A 7.96 mm stainless post carries the barrel clamp of a syringe pump, and this guide must let it slide 46 mm and turn without binding, although the clamp bears on the barrel 27 mm to the side of the post. Heights count from the deck: the block above it has an 11 mm bore from 22.5 to 33.5 mm, whose top 2.5 mm belongs to an O-ring, over a 15.5 mm well that is open downward through deck and bed to −6.5 mm, where a 24 mm disc on the post must stop against the bed. A coil spring, 11.8 mm inside and 14 mm outside, pushes up on the guide at 21 mm with 15 to 32 N; of the 16 N at the smallest barrel, about 12 N should be left after the guide's friction, while the spring gives 30 N at the largest. We build 400 pumps a year, for use at 5 to 40 °C.

Length is what keeps an offset clamp from binding, so the guide takes all the height there is. It runs from the O-ring's space at 31 mm down to −6 mm, 0.5 mm short of the bed's underside, so the disc lands on the bed. With 37 mm and a friction of 0.2, 16 / (1 + 2 × 0.2 × 27 / 37) = 12 N are left for the smallest barrel, before the O-ring's drag. A guide only as long as its 8.5 mm seat would pass about 7 N.

I turn it from phosphor bronze, which runs on a stainless post without galling. The press fit in the block closes the top 8.5 mm of the bore by about 0.025 mm. An 8.00 mm bore, with 0.04 mm of nominal play, would keep only 0.015 mm there, which can vanish within the tolerances, and the post would then bind. So I make the bore 8.03 mm before the guide is pressed in, which leaves about 0.045 mm at the top and 0.07 mm below.

The top 8.5 mm measures 11.04 mm, a press fit in the block. Below it, a rim 14.5 mm across and 1.5 mm thick lies against the top of the well. It takes the spring's push, so the press fit doesn't have to. The lower tube is 11 mm outside, which leaves the spring 0.4 mm all round, and its end is chamfered to lead the spring on.

CAD program (FreeCAD, mm):

```python
"""Post guide."""

import FreeCAD as App
import Part
from FreeCAD import Vector

CHAMFER = 0.5
BUSH_D = 11
BUSH_PRESS = 0.04
GUIDE_BORE = 8.03  # before pressing, which closes the top by about 0.025
WELL_D = 15.5
WELL_TOP = 22.5
GUIDE_BOTTOM = -6
GUIDE_TOP = 31
GUIDE_RIM = 1.5


def turned(*outline, bore_d=0):
    """A round piece about z, from its outline of (diameter, z)."""
    points = [(bore_d, outline[0][1]), *outline, (bore_d, outline[-1][1])]
    points = [Vector(d / 2, 0, z) for d, z in points]
    profile = Part.Face(Part.makePolygon(points + points[:1]))
    return profile.revolve(Vector(0, 0, 0), Vector(0, 0, 1), 360)


def barrel(d, z0, z1, c=CHAMFER):
    """Outline of a cylinder with both edges chamfered."""
    return [(d - 2 * c, z0), (d, z0 + c), (d, z1 - c), (d - 2 * c, z1)]


POST_GUIDE = [*barrel(BUSH_D, GUIDE_BOTTOM, WELL_TOP - GUIDE_RIM, 0.8)[:2], (BUSH_D, WELL_TOP - GUIDE_RIM), (WELL_D - 1, WELL_TOP - GUIDE_RIM), (WELL_D - 1, WELL_TOP),
              (BUSH_D + BUSH_PRESS, WELL_TOP), *barrel(BUSH_D + BUSH_PRESS, WELL_TOP, GUIDE_TOP, 0.3)[2:]]

result = turned(*POST_GUIDE, bore_d=GUIDE_BORE)
Part.show(result)
```
